The tool joint's reducer needs its input driven from a mitre gear, and this shaft links the two. Distances run from the wrist's centre along the tool axis.

The gear has a 6 mm bore and two M3 set screws at 16, a quarter turn apart; its hub ends at 20. Two 8 × 16 × 5 bearings follow, at 20 to 25 and 27 to 32. The reducer's input is an 8 mm shaft from 36.5 to 46, with a keyway 3 wide and 1.8 deep. Beyond the bearings the surrounding bore is 18.

It turns at up to 6000 rpm both ways and carries about 0.46 N m at peak, with no slack allowed. The gear end runs in grease. Joining to the reducer is done on the bench, before the bearings go on. We need 500 a year.

A separate coupling would need length that is not there: only 4.5 mm lie between the last bearing and the reducer's shaft. So shaft and coupling are one piece, turned from 42CrMo4 bar.

The gear end is 6 mm, with a flat 0.5 deep for one set screw. Peak shear on the 5.5 left at the flat is 16 × 460 / (π × 5.5³), about 14 MPa. The bearings sit on an 8 mm length. Behind them a collar only 10.4 across touches the inner ring and nothing else.

The coupling is 15 across, 1.5 mm clear of the 18 bore, and has an 8 mm socket reaching back to 36. Two M3 set screws at 41 hold the reducer's shaft. One stands in the keyway and takes the torque, about 115 N at 4 mm radius. The other, a quarter turn on, presses on the round and takes out the slack.

The model, in CadQuery:

```python
"""J6 shaft."""

import cadquery as cq

LEAD_IN = 0.3
PLAY = 0.03
SMALL_SHAFT = 8
FLAT = 0.5
SHAFT_BEARING = (8, 16, 5)
MITRE_MOUNT = 20
MITRE_BORE = 6
INNER_RING_SEAT = 10.4  # bears on a 688's inner ring only
J6_SEAT = 46

SEAT_END = MITRE_MOUNT + SHAFT_BEARING[2]
CARTRIDGE_BEARINGS = (MITRE_MOUNT, SEAT_END + 2)
COUPLING_FROM, COUPLING_D, COUPLING_SET = CARTRIDGE_BEARINGS[1] + SHAFT_BEARING[2] + 1, 15, J6_SEAT - 5
GEAR_R = (MITRE_BORE - PLAY) / 2
J6_SHAFT_PROFILE = [
    (0, 9),
    (GEAR_R - LEAD_IN, 9),
    (GEAR_R, 9 + LEAD_IN),
    (GEAR_R, MITRE_MOUNT),
    (SMALL_SHAFT / 2 - LEAD_IN, MITRE_MOUNT),
    (SMALL_SHAFT / 2, MITRE_MOUNT + LEAD_IN),
    (SMALL_SHAFT / 2, COUPLING_FROM - 1),
    (INNER_RING_SEAT / 2 - LEAD_IN, COUPLING_FROM - 1),
    (INNER_RING_SEAT / 2, COUPLING_FROM - 1 + LEAD_IN),
    (INNER_RING_SEAT / 2, COUPLING_FROM),
    (COUPLING_D / 2 - LEAD_IN, COUPLING_FROM),
    (COUPLING_D / 2, COUPLING_FROM + LEAD_IN),
    (COUPLING_D / 2, J6_SEAT - 0.5 - LEAD_IN),
    (COUPLING_D / 2 - LEAD_IN, J6_SEAT - 0.5),
    (SMALL_SHAFT / 2 + LEAD_IN, J6_SEAT - 0.5),
    (SMALL_SHAFT / 2, J6_SEAT - 0.5 - LEAD_IN),
    (SMALL_SHAFT / 2, COUPLING_FROM + 3),
    (0, COUPLING_FROM + 3),
]
GEAR_FLAT = (MITRE_BORE, 9, MITRE_MOUNT - 1.5)  # shaft, from, to

# Keys and flats lie on +x; a hub's second hold is a quarter turn on.
set_screw = (
    cq.Workplane("YZ", origin=(COUPLING_D / 2, 0, COUPLING_SET))
    .circle(3 / 2)
    .extrude(-(COUPLING_D / 2 - 3))
)

gear, start, end = GEAR_FLAT
flat = cq.Workplane("XY", origin=(gear / 2 - FLAT, 0, start)).box(
    FLAT + 0.5, gear, end - start, centered=(False, True, False)
)

shaft = (
    cq.Workplane("XZ")
    .polyline(J6_SHAFT_PROFILE)
    .close()
    .revolve(360, (0, 0), (0, 1))
    .cut(set_screw)
    .cut(set_screw.rotate((0, 0, 0), (0, 0, 1), 90))
    .cut(flat)
)

result = shaft
```
